Two upright lengthwise plates, 120 mm either side of the centreline, tie the body of a small flying wing together. Design one that serves both sides; 80 are needed a year. y runs aft from the nose, z up from the leading edge's plane, in mm.

- Skins close it above and below, up to about 90 apart.
- Bulkheads 3, 4 and 3 thick at y 200, 462 and 628.4, with tabs at z -10 to 20, -15 to 15 and -9 to 11.
- Deck 3 thick, underside z 41, tabs at y 262 to 302 and 380 to 420.
- Spar 4 thick, swept 36°, tenon at y 371, z -8 to 16.
- Tube 20 across at y 640, z 1.
- Nose stringer 4 thick, 20 deep, at z 0, behind the leading edge at about y 137.
- Landing: 1,400 N up through a skid at y 394 to 512.
- Catapult: 360 N forward at z -36, through M4 bolts at y 536 and 566, z -16, with metal doublers.
- Cables and hoses cross it.

A flat plate full of accurate slots suits laser-cut birch plywood. I use 3 mm, and the flat piece turns over for the other side.

The outline follows the skins with room for glue. Slots are 0.2 mm wider than the plates that enter them. The one for the rear bulkhead would touch the tube's hole, so it runs into it. The swept spar needs 7.4 mm, because a 4 mm plate crosses 3 mm of wood at 36°.

Seven windows save mass and pass the cables. They keep a 6 mm rim at the skins and below the deck, and have rounded corners. Over most of the skid two sills rise to z -14, and over the launch bolts one rises to z 0, so that solid wood lies where the loads enter. The skid's 1,400 N over 118 x 3 mm of edge is 4 MPa.

The weak places are the window corners in a hard landing. I estimate up to 65 MPa there. The plywood's 66 is for bending it flat; in its own plane it bears about 46 in tension and 32 in compression along the face grain, so the corners fail as drawn. Before it is made, it needs a 4 mm plywood doubler, glued to the outboard face from y 205 to 622 and cut clear of the spar and the catapult's fittings. It has the same windows, but with a 6 mm rim of its own, because the skins close in by 1 to 2 mm across it. The face grain of both plates must run lengthwise, as the rims bend: across it the plywood bears only about 20 in compression. That brings the corners to 65 x 3/7 = 28 MPa, and a drop test must still settle them.

The part in FreeCAD (millimetres):

```python
"""Body web, drawn flat: X is the aircraft's y, Y is its z, and the thickness runs up from Z = 0."""

import math
import FreeCAD as App
import Part
from FreeCAD import Vector

bond = 0.18
glue_line, land = 0.19, 0.4  # between the skins; the upper one's edges are faced flat by so much
seam_x = 700  # where the winglets join
root_edge, kink_x, edge_sweep = 775, 147, 19.5  # trailing edge
camber, reflex = 0.14, 0.8  # reflexed mean line
washout, washout_x, washout_chord = 10, 350, 200  # the trailing edge rises toward the tip
stations = ((0, 0, 68, 61, -0.4), (36, 16, 66, 60, -0.4), (63, 45, 62, 57, -0.35), (90, 85, 56, 52, -0.25), (132, 158, 44, 41, 0), (168, 223, 35, 32, 0.2),
            (192, 260, 31, 28, 0.3), (220, 291, 28, 25, 0.4), (257, 325, 26, 23, 0.45), (330, 390, 24, 21, 0.45), (500, 540, 19, 17, 0.45), (700, 719, 14, 12, 0.45))
spine = ((250, 36, 136, 2.0, 30), (380, 70, 140, 2.0, 32), (480, 77, 104, 2.2, 36), (580, 78, 72, 2.5, 40), (680, 77, 52, 2.9, 36), (775, 75, 41, 3.2, 28))
ply, thick_ply, play, rim = 3, 4, 0.2, 6
web_x, web_end = 120, 745
web_windows = ((212, 250), (258, 356), (386, 414), (428, 450, -14), (474, 516, -14), (524, 616, 0), (662, 712))  # from, to, and a sill over the skid and the launch lug
front_y, middle_y, rear_y = 200, 462, 628.4
bulkhead_tabs = {front_y: (-10, 20), middle_y: (-15, 15), rear_y: (-9, 11)}
deck_z, deck_tabs = 41, ((262, 302), (380, 420))
spar_root, spar_sweep, spar_tenon = (web_x, 371), 36, (-8, 16)
stringer_width = 20
tube_y = 640
tube_z = 1
tube_d = 20
elevon_x = 315
launch_bolts = ((536, -16), (566, -16))
edge_slope = math.tan(math.radians(edge_sweep))


def fair(rows, column, both=False):
    """A batten through one column of a table; both: mirrored about the centreline."""
    points = [(r[0], r[column]) for r in rows]
    xs, ys = zip(*([(-x, y) for x, y in points[:0:-1]] if both else []), *points)
    steps = [b - a for a, b in zip(xs, xs[1:])]
    rates = [(b - a) / h for a, b, h in zip(ys, ys[1:], steps)]
    carry, bend = [0] * len(xs), [0] * len(xs)
    for i in range(1, len(steps)):
        pivot = 2 * (steps[i - 1] + steps[i]) - steps[i - 1] * carry[i - 1]
        carry[i], bend[i] = steps[i] / pivot, (6 * (rates[i] - rates[i - 1]) - steps[i - 1] * bend[i - 1]) / pivot
    for i in range(len(steps) - 1, 0, -1):
        bend[i] -= carry[i] * bend[i + 1]

    def batten(x):
        i = min(max(sum(k <= x for k in xs) - 1, 0), len(steps) - 1)
        a, b, h = x - xs[i], xs[i + 1] - x, steps[i]
        return (bend[i] * b**3 + bend[i + 1] * a**3) / (6 * h) + (ys[i] / h - bend[i] * h / 6) * b + (ys[i + 1] / h - bend[i + 1] * h / 6) * a
    return batten


def blend(a, b, width):
    """The greater of two heights, with a fillet where they cross."""
    return max(a, b) + max(1 - abs(a - b) / width, 0) ** 3 * width / 6


def spaced(first, last, count):
    return [first + (last - first) * k / count for k in range(count + 1)]


def leading(x):
    return fair(stations, 1, True)(x)


def trailing(x):
    return root_edge + blend(abs(x) - kink_x, 0, 30) * edge_slope


def mean(x, share):
    chord = trailing(x) - leading(x)
    twist = washout * blend(abs(x) - washout_x, 0, washout_x - elevon_x) / (seam_x - washout_x)
    return twist * max(1 - chord * (1 - share) / washout_chord, 0) ** 2 + camber * chord * share * (1 - share) * (reflex - share)


def thickness(x, share, side):
    thinning = fair(stations, 4, True)(x)
    curve = lambda t: math.sqrt(t) * (1 - t) * (1 - thinning * t)
    sunk = land * (2 * share - 1) ** 6 if side > 0 else 0
    return glue_line / 2 - sunk + fair(stations, 2 if side > 0 else 3, True)(x) * curve(share) / curve(1 / 3 - thinning / 8)


def mould(x, y, side):
    """Height of the inside of the upper (side 1) or lower (-1) skin."""
    share = max((y - leading(x)) / (trailing(x) - leading(x)), 0)
    z = mean(x, share) + side * thickness(x, share, side)
    if side > 0 and y > spine[0][0]:
        top, half, fullness, width = (fair(spine, k)(y) for k in (1, 2, 3, 4))
        z = blend(z, top * (1 - (abs(x) / half) ** fullness), width)
    return z


def level(x, y, side, out):
    """Height of the surface that lies so far outside the inside of a skin."""
    z = mould(x, y, side)
    return z + side * out * math.hypot(1, (mould(x + 0.01, y, side) - z) * 100, (mould(x, y + 0.01, side) - z) * 100)


def spline(points):
    curve = Part.BSplineCurve()
    curve.interpolate(Points=points, Parameters=spaced(0, 1, len(points) - 1))
    return curve.toShape()


def between(a, b):
    """The face between two rows of points."""
    return Part.Face(Part.Wire([spline(a), Part.makeLine(a[-1], b[-1]), spline(b), Part.makeLine(b[0], a[0])]))


def plate_height(start, heading, t, s, side):
    c, n = math.cos(math.radians(heading)), math.sin(math.radians(heading))
    return side * min(side * level(start[0] + s * c + e * n, start[1] + s * n - e * c, side, -bond) for e in (-t / 2, t / 2))


def plate_outline(start, heading, t, first, last, count=40):
    """The room between the skins along a line in plan."""
    places = [first + (last - first) * (u + u * u * (3 - 2 * u)) / 2 for u in spaced(0, 1, count)]
    return between(*([Vector(s, plate_height(start, heading, t, s, side), 0) for s in places] for side in (-1, 1)))


def area(x0, x1, y0, y1):
    """A rectangular cutter, 1 mm proud of both sides of the web."""
    return Part.makeBox(x1 - x0, y1 - y0, ply + 2, Vector(x0, y0, -1))


def lightening(x, front, back, floor=-100, ceiling=100):
    """A window in a rib or web."""
    corners = [(y, max(min(plate_height((x, 0), 90, ply, y, side) - side * rim, ceiling), floor)) for y, side in ((front, -1), (back, -1), (back, 1), (front, 1))]
    points = [Vector(y, z, -1) for y, z in corners]
    window = Part.Face(Part.makePolygon(points + points[:1])).extrude(Vector(0, 0, ply + 2))
    upright = [e for e in window.Edges if e.BoundBox.ZLength > 1]
    return window.makeFillet(min(8, 0.4 * min(corners[3][1] - corners[0][1], corners[2][1] - corners[1][1])), upright)


def mortise(at, t, low, high):
    return area(at - (t + play) / 2, at + (t + play) / 2, low - play / 2, high + play / 2)


def crossing(own, other):
    """Width of the slot in a plate for another that crosses it at the spar's sweep."""
    return other / math.cos(math.radians(spar_sweep)) + own * math.tan(math.radians(spar_sweep)) + 0.1


def stringer_notch(x):
    return area(leading(x) - 10, leading(x + ply / 2) + stringer_width + play, -(thick_ply + play) / 2, (thick_ply + play) / 2)


def tube_opening():
    """The rear bulkhead's mortise, run on into the round hole for the tube."""
    front = rear_y - (ply + play) / 2
    low, high = bulkhead_tabs[rear_y][0] - play / 2, bulkhead_tabs[rear_y][1] + play / 2
    a, b, c, d = Vector(tube_y, high, -1), Vector(front, high, -1), Vector(front, low, -1), Vector(tube_y, low, -1)
    end = Part.Arc(d, Vector(tube_y + (tube_d + play) / 2, tube_z, -1), a).toShape()
    wire = Part.Wire([Part.makeLine(a, b), Part.makeLine(b, c), Part.makeLine(c, d), end])
    return Part.Face(wire).extrude(Vector(0, 0, ply + 2))


outline = plate_outline((web_x, 0), 90, ply, leading(web_x + ply / 2) + 8, web_end)
web = outline.extrude(Vector(0, 0, ply))

cutters = [stringer_notch(web_x), mortise(spar_root[1], crossing(ply, thick_ply), *spar_tenon)]
cutters += [mortise(y, t, *bulkhead_tabs[y]) for y, t in ((front_y, ply), (middle_y, thick_ply))]
cutters.append(tube_opening())
cutters += [mortise((a + b) / 2, b - a, deck_z, deck_z + ply) for a, b in deck_tabs]
cutters += [lightening(web_x, *w, ceiling=deck_z - rim) for w in web_windows]
cutters += [Part.makeCylinder(4.2 / 2, ply + 2, Vector(y, z, -1)) for y, z in launch_bolts]

result = web.cut(cutters)
Part.show(result)
```
